- A ball-shaped camera, 58 mm across, tilts between two of these legs on a robot's deck.
- Datum: the deck's top, below the camera's centre; x across, y forward.
- Tilt axis: along x, 94.3 mm up. The ball has rubbing pads at x ±28 mm with holes for 2.9 mm screws. A spring washer under each screw presses the leg on its pad, with about 100 N.
- Round each pad is a notched boss, 18 mm across, out to x ±30 mm. The notch stops a straight arm 8 mm wide at 45 degrees each way.
- Deck: M3 threads at x ±18, y ±5 mm. The fixing should stay under the ball.
- Load: a 10 N sideways knock at the axis, shared by both legs.
- Ten a year.

A folded strip does the whole job: an upright beside the ball and a toe turned in beneath it. I cut it by laser from 2 mm 5052-H32, which folds to a 2 mm inside radius without cracking. The thickness also fills the 2 mm between the pad and the boss's outer face.

The top 12 mm is a straight neck, 8 mm wide with a round end, because its edges are what the notches meet at 45 degrees. Below that, the upright widens to 20 mm. A knock bends it most at the foot: 5 N x 94 mm = 0.47 N m, or 35 MPa across 20 x 2 mm. An 8 mm strip all the way down would see 88 MPa there and flex far more.

The toe is 18 mm long, with two 3.4 mm holes 12 mm in from the outer face. The 3 mm pivot hole is drilled after folding, so that errors in the bend don't shift the tilt axis or set the two legs at different heights.

The part in FreeCAD (millimetres):

```python
"""Stand leg. The upright's outer face on x = 0, its toe toward -x; the deck is z = 0."""

import math

import FreeCAD as App
import Part
from FreeCAD import Vector

WALL = 3.2
SHORT_RAIL = 304.8
BASE_Z = 310
TOP_Z = BASE_Z + SHORT_RAIL + 2 * WALL
CLEAR = {2.2: 2.7, 2.9: 3.4, 3: 3.4, 4: 4.5, 5: 5.5, 6: 6.6}  # clearance holes
DECK_T = 6
DECK_Z = TOP_Z + DECK_T
PALE_Z = 721.5
STRIP_T, STRIP_R, PIVOT_HOLE = 2, 2, 3
NECK_W, NECK_L, TOE_W, TOE_L, TOE_HOLES = 8, 12, 20, 18, (12, 10)  # width and length of the neck, then of the toe; the toe's holes: in from the outer face, and apart
STAND_H = PALE_Z - DECK_Z
BOTH = (-1, 1)


def leg_outline():
    """The upright's edge on one side, from the foot to the pivot."""
    return [(TOE_W / 2, 0), (TOE_W / 2, NECK_L), (NECK_W / 2, STAND_H - NECK_L), (NECK_W / 2, STAND_H)]


def strip_point(x, z):
    """A point of the bent strip's profile, on the strip's -y side."""
    return Vector(x, -TOE_W / 2, z)


def bend_middle(radius):
    """The middle of the bend's arc of the given radius."""
    d = STRIP_R + t - radius * math.sqrt(0.5)
    return strip_point(-d, d)


t = STRIP_T
r = STRIP_R + t

# The bent strip, taller than the leg
outer = [strip_point(-TOE_L, 0), strip_point(-r, 0), strip_point(0, r), strip_point(0, 2 * STAND_H)]
inner = [strip_point(-t, 2 * STAND_H), strip_point(-t, r), strip_point(-r, t), strip_point(-TOE_L, t)]
profile = Part.Wire([
    Part.LineSegment(outer[0], outer[1]).toShape(),
    Part.Arc(outer[1], bend_middle(r), outer[2]).toShape(),
    Part.LineSegment(outer[2], outer[3]).toShape(),
    Part.LineSegment(outer[3], inner[0]).toShape(),
    Part.LineSegment(inner[0], inner[1]).toShape(),
    Part.Arc(inner[1], bend_middle(STRIP_R), inner[2]).toShape(),
    Part.LineSegment(inner[2], inner[3]).toShape(),
    Part.LineSegment(inner[3], outer[0]).toShape(),
])
leg = Part.Face(profile).extrude(Vector(0, TOE_W, 0))

# The outline seen along x, with a round end about the pivot
points = [Vector(-TOE_L, y, z) for y, z in reversed(leg_outline())]
points += [Vector(-TOE_L, -y, z) for y, z in leg_outline()]
top = Part.Arc(points[-1], Vector(-TOE_L, 0, STAND_H + NECK_W / 2), points[0]).toShape()
outline = Part.Face(Part.Wire(Part.makePolygon(points).Edges + [top]))
leg = leg.common(outline.extrude(Vector(TOE_L, 0, 0)))

holes = [Part.makeCylinder(PIVOT_HOLE / 2, TOE_L, Vector(-TOE_L, 0, STAND_H), Vector(1, 0, 0))]
for s in BOTH:
    holes.append(Part.makeCylinder(CLEAR[3] / 2, t, Vector(-TOE_HOLES[0], s * TOE_HOLES[1] / 2, 0)))
leg = leg.cut(holes)

result = leg
Part.show(result)
```
